This flange is the output of the ankle's roll drive: gears behind it, the foot in front. Depths count back from its front face.

- Bearing: inner ring 35 mm bore, 10 mm wide, from 4.5 to 14.5 mm. A fixed ring of 39.4 mm bore surrounds the part in front of it.
- Gear carrier: its face lies against the bearing at 14.5 mm. It has four 4 mm drive pins at ±45° and ±135° on a 16.4 mm circle and, between them, four M2.5 threads.
- Foot: a bracket with a 10 mm pilot hole and, on a 26 mm circle, M3 clearance holes at ±15°, ±45°, ±135° and ±165° and a 3 mm dowel at 255°.
- Encoder: a 2.5 mm rod, bonded in on the axis from behind, its tip at 8 mm.

Peak torque is 47 N m, and a hard landing brings 1 kN. Make 200 a year.

The flange must pass 47 N m and clamp the bearing's inner ring at the same time. So the 35.01 mm journal ends at 14.3 mm, 0.2 mm short of the carrier. The four M2.5 screws then squeeze the ring between the carrier and a 39 mm rim, which runs 0.2 mm clear of the fixed ring.

The drive pins take the torque: 47 N m / (4 × 8.2 mm) is 1.4 kN each, or 114 MPa in a 4 mm pin. Toward the foot, eight M3 screws at about 1.8 kN hold 28 N m by friction, and the dowel takes the rest.

I choose 7075 for its threads, which are 7.5 mm deep and leave 3 mm of wall to the journal. The encoder rod's bore narrows from 2.52 to 2.3 mm at 8 mm depth. That step stops the rod, and the narrow end vents the hole.

It is turned, then drilled, reamed and tapped from the front face.

The part in OpenSCAD (millimetres):

```openscad
// Ankle flange.

$fn = 96;
eps = 0.01;

bolts = [15, 45, 135, 165, 195, 225, 315, 345];  // places on an output's bolt circle, in degrees
dowel_at = 255;
race = [35, 47, 10];
race_at = 4.5;
longer = 5;
circle_d = 26;
screw = 3;
pilot_d = 10;
carrier_circle = 16.4;
carrier_screw_l = 10;
planets = [45, 135, 225, 315];
nip = 0.2;  // both rings of the output bearing stand this much proud of their seats, so that they are clamped
flange_rim = 2;
quarters = [0, 90, 180, 270];
drive_pin_d = 4;
spindle_d = 2.5;
spindle_stop = 3;
spindle_vent = 2.3;
pilot_h = 1.5;
dowel_d = 3;
slip = 0.02;
press = -0.02;
pitch = 0.5;
clear = 2.7;
counterbore = 4.9;
bracket_thread = 7.5;

module around(diameter, angles, z = 0) {
    for (a = angles)
        rotate([0, 0, a]) translate([diameter / 2, 0, z]) children();
}

module hole(d, depth) {
    translate([0, 0, -depth]) cylinder(d = d, h = depth + eps);
}

// Thread at its major diameter, and the tap drill three pitches deeper.
module tapped(d, depth) {
    hole(d, depth);
    hole(d - pitch, depth + 3 * pitch);
}

module counterbored(grip, above = 20) {
    hole(clear, grip);
    cylinder(d = counterbore, h = above);
}

// Revolves (diameter, z) corners about z.
module turned(profile) {
    rotate_extrude() polygon([for (p = profile) [p[0] / 2, p[1]]]);
}

// The journal ends short of the carrier, whose screws so clamp the bearing's inner ring against the rim.
module flange_body() {
    journal = race[0] + 0.01;
    pilot = pilot_d - 0.04;
    end = nip - race_at - race[2];
    rim = race[0] + 2 * flange_rim;
    seat = spindle_d + slip;
    stop = -spindle_stop - longer;
    turned([
        [spindle_vent, pilot_h], [pilot - 0.8, pilot_h], [pilot, pilot_h - 0.4], [pilot, 0],
        [rim - 0.6, 0], [rim, -0.3], [rim, -race_at],
        [journal, -race_at], [journal, end + 0.4], [journal - 0.8, end],
        [seat, end], [seat, stop], [spindle_vent, stop]
    ]);
}

difference() {
    flange_body();
    around(circle_d, bolts) tapped(screw, bracket_thread);
    around(circle_d, [dowel_at]) hole(dowel_d + press, 20);
    around(carrier_circle, planets) hole(drive_pin_d + slip, 20);
    around(carrier_circle, quarters, carrier_screw_l - 4 - race_at - race[2]) counterbored(10);
}
```
